A small robot's wheel hangs on this shaft, which crosses a channel and is driven by a bevel gear inside it. From the channel's centre plane, outboard positive, two flanged bearings reach from 20.5 to 25.5 mm on either side. The gear sits between 7.2 and 15.5 mm, with a dog-point screw at 11 mm whose point is 3.5 mm across. The wheel's hub reaches from 26.1 to 51.1 mm. Gear, bearings and hub all have bores for a 7 mm hexagon with corners rounded to 8 mm. The shaft carries 2.3 N m of torque and 6.5 N m of bending at the outer bearing, and thrust both ways. It is pushed in from outboard, and may stand at most 4 mm past the inboard bearing and 10 mm past the hub. Build rate: 12,000 a year.

The bores fix the section, so the shaft starts as drawn 7 mm hexagon bar in stainless 303, which machines freely. Turning rounds the corners to 8 mm. Bending gives 6,500 / 36 = 181 MPa, and about 190 MPa with torsion. Cold-drawn bar of this size yields at about 400 MPa.

It is 80 mm long, flush with the inboard bearing and 3.4 mm past the hub.

Because the shaft goes in from outboard, it can have no head inside. A groove 6 mm in diameter, 5 mm from the inboard end, takes an E-clip just inside the bearing and stops the shaft moving inward. Outward thrust goes to the dog screw, which enters a seat 4.2 mm wide and 1 mm deep milled in one flat, 36.5 mm from that end. The seat's 0.7 mm of play lets the gear be set before the screw is locked. Both ends are chamfered for entry and tapped M4.

CAD program (build123d, mm):

```python
"""Wheel shaft. From its inboard end at z = 0."""

from math import radians, tan
from build123d import *

CHANNEL = 48
WALL = 2.5
INSIDE = CHANNEL / 2 - WALL
M4 = 4
M4_DRILL = 3.3
SHAFT_D = 8
HEX = 7  # drawn to h9
SHAFT_L = 80
SHAFT_TAP, SHAFT_DRILL = 8, 11
SHAFT_CHAMFER = 0.8
SHAFT_GROOVE = 6
SHAFT_CLIP_T = 0.7
GROOVE_PLAY = 0.05
DOG_SEAT_D, DOG_SEAT_DEPTH = 4.2, 1  # the clip stops the shaft going in, the dog in this seat stops it coming out; its play lets the gear be set
BEARING_W = 5
FLANGE_T = 1
FLANGE_AT = INSIDE - FLANGE_T
SHAFT_AT = -FLANGE_AT - BEARING_W
SET_SCREW_AT, SET_SCREW_ANGLES = 11, (90, 210)  # each on a flat
UP = (Align.CENTER, Align.CENTER, Align.MIN)


def hexagon(flats):
    """A hexagon with its corners on the x axis."""
    with BuildSketch() as sketch:
        RegularPolygon(flats / 2, 6, major_radius=False)
    return sketch.sketch


def rex_section():
    with BuildSketch() as sketch:
        add(hexagon(HEX))
        Circle(SHAFT_D / 2, mode=Mode.INTERSECT)
    return sketch.sketch


def turned(*corners):
    """The solid of revolution about z through corners (radius, z)."""
    with BuildPart() as body:
        with BuildSketch(Plane.XZ):
            Polygon(*corners, align=None)
        revolve(axis=Axis.Z)
    return body.part


def ring(outside, bore, start, end):
    return turned((bore / 2, start), (outside / 2, start), (outside / 2, end), (bore / 2, end))


def set_screw_plane(angle):
    return Plane((0, 0, SET_SCREW_AT), x_dir=(0, 0, 1), z_dir=Vector(1, 0, 0).rotate(Axis.Z, angle))


point = M4_DRILL / 2 / tan(radians(59))
tapped = turned((0, 0), (M4 / 2 + 0.2, 0), (M4 / 2, 0.2), (M4 / 2, SHAFT_TAP), (M4_DRILL / 2, SHAFT_TAP), (M4_DRILL / 2, SHAFT_DRILL),
                (0, SHAFT_DRILL + point))
end, past = SHAFT_D / 2 - SHAFT_CHAMFER, 2 * SHAFT_CHAMFER
with BuildPart() as shaft:
    extrude(rex_section(), amount=SHAFT_L)
    add(turned((0, 0), (end, 0), (end + past, past), (end + past, SHAFT_L - past), (end, SHAFT_L), (0, SHAFT_L)), mode=Mode.INTERSECT)
    add(ring(2 * SHAFT_D, SHAFT_GROOVE, BEARING_W, BEARING_W + SHAFT_CLIP_T + GROOVE_PLAY), mode=Mode.SUBTRACT)
    with Locations(Location(), Location((0, 0, SHAFT_L), (180, 0, 0))):
        add(tapped, mode=Mode.SUBTRACT)
    with Locations((0, 0, -SHAFT_AT)), Locations(set_screw_plane(SET_SCREW_ANGLES[0]).offset(HEX / 2 - DOG_SEAT_DEPTH)):
        Cylinder(DOG_SEAT_D / 2, HEX, align=UP, mode=Mode.SUBTRACT)

result = shaft.part
```
